On top of a welding robot's elbow an opening has to be closed, and the wire feeder stands on whatever closes it. From a datum on that face, X forward and Y left in mm, the opening runs from x -78 to 90 and y -72 to 30, and a pocket beside it reaches x 114. M5 threads stand at x -100, 0 and 80, y -82 and 40. Four insulating posts with M6 studs, 8 long, go at x -85 and 15, y -40 and 20. Feeder and bracket weigh 8.5 kg and hang to the rear: at rest each rear post presses with 77 N and each front one pulls up with 35 N, and a hard stop may treble that. Mass here loads the shoulder drive. Dust and spatter outside, 400 a year.

I make it a flat plate, laser cut from 5052 aluminium, then drilled and tapped in a jig. At 230 x 140 x 8 it weighs 0.7 kg; in steel it would be 2 kg, and the shoulder would carry the difference.

The studs set the thickness: 8 mm gives each M6 its full length of thread without touching what lies below. Bending is no concern. Both front posts together pull 3 × 70 = 210 N in a hard stop; over the 122 mm between the screw rows that is 6.4 N m, or about 6 MPa on a strip 100 wide. The rear posts, which press hardest, stand over the rim behind the opening.

The front edge runs to x 118 to cover the pocket. Six 5.5 mm holes take the M5 screws, and the plate is powder coated.

The model, in CadQuery:

```python
"""Elbow top plate."""

import cadquery as cq

CLEAR = {3: 3.4, 4: 4.5, 5: 5.5, 6: 6.6, 8: 9, 10: 11}


def grid(us, vs):
    return [(u, v) for u in us for v in vs]


TOP_PLATE, TOP_THICK = (-112, 118, -91, 49), 8
TOP_SCREWS = grid((-100, 0, 80), (-82, 40))
POST_SPOTS = grid((-85, 15), (-40, 20))

u0, u1, v0, v1 = TOP_PLATE

plate = (
    cq.Workplane("XY")
    .box(u1 - u0, v1 - v0, TOP_THICK, centered=False)
    .translate((u0, v0, 0))
    .edges("|Z")
    .fillet(14)
    .faces(">Z")
    .workplane(origin=(0, 0, 0))
    .pushPoints(TOP_SCREWS)
    .hole(CLEAR[5])
    .pushPoints(POST_SPOTS)
    .hole(6)
)

result = plate
```
